This part joins a servo motor's two end shields, grips its stator and sheds its heat into air blown along it from the rear. Sizes are in mm from its front face and the shaft's axis, seen from behind.

- Shields: faces 301 apart, spigots for 131 bores, 8 long. Four M6 rods, 67 to each side and 42.25 up and down. A dowel of 4 at each end, 56 right and 49 down.
- Stator: 130.1 mm (+0.11) across, 140 long, from 99.5. It passes on 100 Nm.
- Lead guard: 130.5 across, seated at 28, with a 7.4 round lug, 3.5 long, 61.3 left.
- On top: 27 square connectors at 56 and 279.5 (M3 at 19.8 square, 14 lead holes), an M8 eye at 169.5 for 1,400 N, an M6 stator lock screw at 216, an M5 earth point at 31.5, 18 right.
- M10 flange bolts, 76 mm out and 76 up or down, need a clear way from behind.

Stay within 180 mm square. 3,000 a year.

Heat and a long constant section point to an extrusion, in 6063-T6. Fins 2.4 mm thick at a 6.25 mm pitch cover both sides and the bottom, over a tube wall of 5 mm once bored. A wider gap of 7.1 mm in each side's fins, above and below, takes a tie rod, so the rods never enter the sealed bore. The corners are hollowed into channels, which lets a key reach the flange bolts.

The top is flat in the middle, 73.5 mm above the axis. That leaves 8.5 mm of metal over the stator for the threads of the eye and the lock screw.

The bore is extruded at 128 mm and cut to 130 for the stator, so 128 remains in front as its stop. Heated to 150 °C, the seat grows 130 × 23e-6 × 130 K = 0.39 mm, enough to drop the stack in. Stator seat and both 131 mm registers are finished in one clamping, because they centre the rotor. A round notch in the front shoulder takes the guard's lug.

The part in CadQuery (millimetres):

```python
"""Housing."""

import math
import cadquery as cq

BODY, BODY_TOP = 165, 73.5
HOUSING_X, HOUSING_L = 24, 301
TUBE_D, EXTRUDED_BORE = 140, 128
FIN_PITCH, FIN_T, FIN_COUNT = 6.25, 2.4, 13
TIE_GAP_AT, TIE_GAP = 42.25, 7.1  # the wide gap, in which a tie rod lies
EDGE_GAP_AT, EDGE_GAP, EDGE_GAP_DEPTH = 49.7, 3, 10
BAND, BAND_LIP, CHANNEL_R = 52.5, 3, 14  # half the width of a band of fins, and the corner channel beside it
TOP_BAND, TOP_GROOVES, TOP_GROOVE = 53, (24, 33, 42), 3.8
REGISTER_D = 131
SPIGOT_L = 8
DOWEL_AT = (56, -49)
DOWEL_L = 12
DOWEL_OUT = 4
DOWEL_SEAT = 3.98
POWER_X = 80
SIGNAL_X = 303.5
EYE_X = 193.5
OUTER_EARTH_X, OUTER_EARTH_Y = 55.5, 18
CORE_L = 140
CORE_X = EYE_X - CORE_L / 2
STATOR_D = 130
LOCK_X = 240
LEAD_GUARD_WEB_X = 50
LEAD_GUARD_WALL = 2
LEAD_GUARD_SEAT_X = LEAD_GUARD_WEB_X + LEAD_GUARD_WALL
GUARD_LUG_AT = (-61.3, 0)
GUARD_NOTCH_D, GUARD_NOTCH_DEPTH = 8, 4
FOOT_HOLES = 19.8
LEAD_HOLE = 14
FOOT_POINTS = [(i * FOOT_HOLES / 2, j * FOOT_HOLES / 2) for i in (1, -1) for j in (1, -1)]


def tan(angle):
    return math.tan(math.radians(angle))


def turned(points):
    """A round piece from its half section: radius and height."""
    return cq.Workplane("XZ").polyline(points).close().revolve(360, (0, 0, 0), (0, 1, 0))


def blind(d, depth, core=None, core_depth=0, angle=140):
    """A hole that goes down from 0 and ends in the drill's point; core is the tap drill."""
    core, core_depth = core or d, core_depth or depth
    step = [(d / 2, -depth), (core / 2, -depth)] if core != d else []
    return turned([(0, 0), (d / 2, 0), *step, (core / 2, -core_depth), (0, -core_depth - core / 2 / tan(angle / 2))])


def holes(plane, points, hole):
    """Blind holes at points of a plane whose normal looks out of the metal."""
    shape = hole.val()
    return cq.Workplane(plane).pushPoints(points).eachpoint(lambda loc: shape.moved(loc), True)


def facing_front(z):
    """The plane at z for holes drilled from the front: X is kept and Y is turned over."""
    return cq.Plane((0, 0, z), (1, 0, 0), (0, 0, -1))


def flipped(points):
    return [(x, -y) for x, y in points]


FOOT_HOLE = (3, 5.5, 2.5, 6.8)
OUTER_EARTH_HOLE = (5, 6, 4.2, 8)


def top_points(station, points=((0, 0),)):
    """Places on the housing's top, across and along it."""
    return [(x, station - HOUSING_X + z) for x, z in points]


HOUSING_FOOT_POINTS = top_points(POWER_X, FOOT_POINTS) + top_points(SIGNAL_X, FOOT_POINTS)
HOUSING_LEAD_POINTS = top_points(POWER_X) + top_points(SIGNAL_X)
OUTER_EARTH_POINTS = top_points(OUTER_EARTH_X, [(OUTER_EARTH_Y, 0)])
STATOR_STOP, FRONT_REGISTER_L, REAR_REGISTER_L = CORE_X - HOUSING_X, LEAD_GUARD_SEAT_X - HOUSING_X, SPIGOT_L + 1


def gap(turn, at, width, root=None):
    """The cutter of one gap between fins, down to the tube unless root is given."""
    root = root or math.sqrt((TUBE_D / 2 + width / 2) ** 2 - at ** 2)
    slot = cq.Workplane("XY").center((root + BODY) / 2, at).slot2D(BODY - root + width, width).extrude(HOUSING_L)
    return slot.rotate((0, 0, 0), (0, 0, 1), turn).val()


def extrusion():
    half, lip = BODY / 2, BAND + BAND_LIP
    gaps = [((k + 0.5 - (FIN_COUNT - 1) / 2) * FIN_PITCH, FIN_PITCH - FIN_T) for k in range(FIN_COUNT - 1)] + [(TIE_GAP_AT, TIE_GAP), (-TIE_GAP_AT, TIE_GAP)]
    gaps += [(way * EDGE_GAP_AT, EDGE_GAP, half - EDGE_GAP_DEPTH) for way in (1, -1)]
    # a third number rounds that corner
    side = [(BAND, -half), (lip, 1.5 * BAND_LIP - half, 3), (lip, -lip, CHANNEL_R), (half - 1.5 * BAND_LIP, -lip, 3), (half, -BAND),
            (half, BAND), (half - 1.5 * BAND_LIP, lip, 3), (TOP_BAND, lip, CHANNEL_R - 1), (TOP_BAND, BODY_TOP, 4)]
    points = side + [(-p[0], *p[1:]) for p in side[::-1]]

    body = cq.Workplane("XY").polyline([p[:2] for p in points]).close().extrude(HOUSING_L)
    for p in points:
        if len(p) > 2:
            corner = cq.selectors.NearestToPointSelector((p[0], p[1], HOUSING_L / 2))
            body = body.edges("|Z").edges(corner).fillet(p[2])

    cuts = [gap(turn, *g) for turn in (0, 180, 270) for g in gaps]
    cuts += [gap(90, way * at, TOP_GROOVE) for at in TOP_GROOVES for way in (1, -1)]
    body = body.cut(cq.Workplane("XY").newObject(cuts))

    def fin_tip(edge):
        x, y, _ = edge.Center().toTuple()
        return max(abs(x), -y) > half - 0.01 or (y > BODY_TOP - 0.01 and abs(x) < TOP_GROOVES[-1] + TOP_GROOVE)

    body = body.edges("|Z").filter(fin_tip).fillet(0.7)
    return body.cut(cq.Workplane("XY").circle(EXTRUDED_BORE / 2).extrude(HOUSING_L))


def register_contour(face, way, length):
    """From the end face inward: lead-in for the O-ring, register and shoulder."""
    r = REGISTER_D / 2
    return [(r + 0.6, face), (r, face + way * 1.2), (r, face + way * length), (EXTRUDED_BORE / 2 - 0.3, face + way * length)]


top = cq.Plane((0, BODY_TOP, 0), (1, 0, 0), (0, 1, 0))
housing = extrusion()
# the stator's seat
housing = housing.cut(cq.Workplane("XY", origin=(0, 0, STATOR_STOP)).circle(STATOR_D / 2).extrude(HOUSING_L))
for face, way, length in ((0, 1, FRONT_REGISTER_L), (HOUSING_L, -1, REAR_REGISTER_L)):
    contour = register_contour(face, way, length)
    housing = housing.cut(turned([(0, face), *contour, (0, contour[-1][1])]))
housing = housing.cut(
    cq.Workplane("XY", origin=(*GUARD_LUG_AT, FRONT_REGISTER_L)).circle(GUARD_NOTCH_D / 2).extrude(GUARD_NOTCH_DEPTH)
)

dowel = blind(DOWEL_SEAT, DOWEL_L - DOWEL_OUT + 1.5)
housing = housing.cut(holes(cq.Plane((0, 0, HOUSING_L), (1, 0, 0), (0, 0, 1)), [DOWEL_AT], dowel))
housing = housing.cut(holes(facing_front(0), flipped([DOWEL_AT]), dowel))

housing = (
    housing.copyWorkplane(cq.Workplane(top))
    .pushPoints(flipped(HOUSING_LEAD_POINTS)).hole(LEAD_HOLE, 15)
    .pushPoints(flipped(top_points(EYE_X))).hole(8, 15)
    .pushPoints(flipped(top_points(LOCK_X))).hole(6, 15)
)
housing = housing.cut(holes(top, flipped(HOUSING_FOOT_POINTS), blind(*FOOT_HOLE)))
housing = housing.cut(holes(top, flipped(OUTER_EARTH_POINTS), blind(*OUTER_EARTH_HOLE)))

result = housing
```
